Six transistors on a robot joint's drive board lose their heat to an aluminium cap. Fill the gap between them. Heights run from the transistors' tops, angles and radii from the joint's axis.

- Transistors: 6 × 5 mm, the 6 mm side radial, centred at radius 20. They stand in pairs, 3 mm either side of lines at 220°, 270° and 320°.
- Cap: a flat boss faces them at 1.2 mm. It spans radii 16.4 to 23.6 mm over a 140° arc with round ends, centred on 270°.
- The cap is closed by hand, and the force must not bend the board: 40 N at most.
- It must insulate electrically, and stay on the cap when that is lifted off for repair.
- 2,000 joints a year, one gap in each.

One strip covers all six transistors, since six loose squares would be easy to misplace when the cap is closed by hand. It follows the boss: radii 16.4 to 23.6 mm over 140°, with round ends.

Filled silicone insulates, conducts heat and clings to the cap by its own tack, so it needs no glue. Plain sheet is tacky on both faces and could stay on the transistors when the cap is lifted, so it must be ordered with one face dry, and that face goes towards the transistors. It is cut from sheet on a steel-rule die, which is cheap for a flat outline.

The sheet is 1.5 mm thick. In the 1.2 mm gap it is squeezed by 0.3 mm, a fifth of its thickness, which takes up differences in height between the transistors. A soft grade, Shore 00 40, should need about 25 N for that. This is an estimate to be tested against the 40 N limit.

The part in CadQuery (millimetres):

```python
"""Thermal pad."""

from math import cos, radians, sin
import cadquery as cq

SINK_R, SINK_ARC = (16.4, 23.6), 140  # the boss that cools the transistors
PAD_T = 1.5  # a soft gap pad of Shore 00 40, squeezed to 1.2 on the transistors by about 25 N
PHASE_ANGLES = (220, 270, 320)


def polar(r, angle):
    return r * cos(radians(angle)), r * sin(radians(angle))


def band(radii, arc, middle):
    """An arc-shaped strip with round ends."""
    inner, outer = radii
    start, end = middle - arc / 2, middle + arc / 2
    return (
        cq.Workplane("XY")
        .moveTo(*polar(outer, start))
        .threePointArc(polar(outer, middle), polar(outer, end))
        .tangentArcPoint(polar(inner, end), relative=False)
        .threePointArc(polar(inner, middle), polar(inner, start))
        .tangentArcPoint(polar(outer, start), relative=False)
        .close()
    )


result = band(SINK_R, SINK_ARC, PHASE_ANGLES[1]).extrude(PAD_T)
```
